Design the rail that joins a front and a rear post at the foot of a dicing saw's welded stand, one on each side, 240 a year. The posts are 50 mm square and stand 802 mm apart; measured from the front post, 12 mm foot plates lie under the first 49.5 mm and the last 63.5 mm, the 16 mm stem of the rear levelling foot rises 29.5 mm into the rail's space at 793.5 mm, 2 mm outboard of the centreline, and the right-hand rail holds an exhaust bracket on top with two M5 screws at 560.5 and 650.5 mm. The machine weighs 580 kg on four feet, and the rear foot stands 33.5 mm in front of its post's centre, in a dry room at 20 to 25 °C.

The rear foot doesn't stand under its post, so the rail has to take the offset: 580 x 9.81 / 4 = 1,420 N, times 33.5 mm, is 48 N m. I use 50 x 50 x 3 S235 tube, sawn to 802 mm. It lies flush with the posts, welds to them and to the foot plates, and even where the stem's hole weakens its underside the stress is only about 9 N/mm².

That hole is 24 mm and on the centreline. On the centreline, one rail serves both sides of the stand. But the 16 mm stem stands 2 mm to one side, and would touch the edge of a 20 mm hole even at nominal size: 10 - 8 - 2 = 0 mm of play. A welded stand is easily a millimetre out, and then the foot wouldn't screw in. The 24 mm hole leaves 12 - 8 - 2 = 2 mm there. Behind the stem the post leaves only 802 - 793.5 - 8 = 0.5 mm, whatever the hole. So I ask the designer of the rear foot plates to have their M16 threads located from the posts' front faces, within 0.3 mm, when the plates are welded. Measured from the rear faces, a tube 0.5 mm over size would close the gap. The hole's edge runs out through the rail's rear end.

A 3 mm wall is too thin for a good M5 thread. The two bracket holes are therefore 7 mm, countersunk to 9, for blind rivet nuts. The left rail has them too and leaves them empty, which saves a second version.

The part in FreeCAD (millimetres):

```python
"""Floor rail. It runs along z from the front post's face at z = 0; its top faces +y, the direction that is named REAR here."""

import FreeCAD as App
import Part
from FreeCAD import Vector

REAR = Vector(0, 1, 0)
BOTH = (-1, 1)
RIVET_NUTS = {5: (7, 9, 10), 6: (9, 11, 11)}
DEPTH = 960
SHEET = 1.5
SEAM_Y = 52.5
PANEL_PLAY = 2.5
EXHAUST_Y = 712
TUBE = 50
TUBE_WALL = 3
TUBE_CORNER = 4.5
FRAME_Y0, FRAME_Y1 = SEAM_Y + SHEET + PANEL_PLAY, DEPTH - SHEET
FOOT_YS = (92, 900)
STEM_HOLE, STEM_HOLE_S = 24, FOOT_YS[1] - FRAME_Y0 - TUBE  # the floor rail passes the rear foot's stem, which stands 2 off its centreline


def rounded_bar(w, h, length, corner):
    bar = Part.makeBox(w, h, length, Vector(-w / 2, -h / 2, 0))
    return bar.makeFillet(corner, [e for e in bar.Edges if e.BoundBox.ZLength > length / 2])


def frame_tube(w, h, length):
    outside = rounded_bar(w, h, length, TUBE_CORNER)
    inside = rounded_bar(w - 2 * TUBE_WALL, h - 2 * TUBE_WALL, length, TUBE_CORNER - TUBE_WALL)
    return outside.cut(inside)


RAIL_L = FRAME_Y1 - FRAME_Y0 - 2 * TUBE

rail = frame_tube(TUBE, TUBE, RAIL_L)

hole, head, _ = RIVET_NUTS[5]
sink = (head - hole) / 2
for s in BOTH:
    z = EXHAUST_Y + s * 45 - FRAME_Y0 - TUBE
    rail = rail.cut(Part.makeCylinder(hole / 2, TUBE_WALL, Vector(0, TUBE / 2 - TUBE_WALL, z), REAR))
    rail = rail.cut(Part.makeCone(hole / 2, head / 2, sink, Vector(0, TUBE / 2 - sink, z), REAR))

rail = rail.cut(Part.makeCylinder(STEM_HOLE / 2, TUBE / 2, Vector(0, -TUBE / 2, STEM_HOLE_S), REAR))

result = rail
Part.show(result)
```
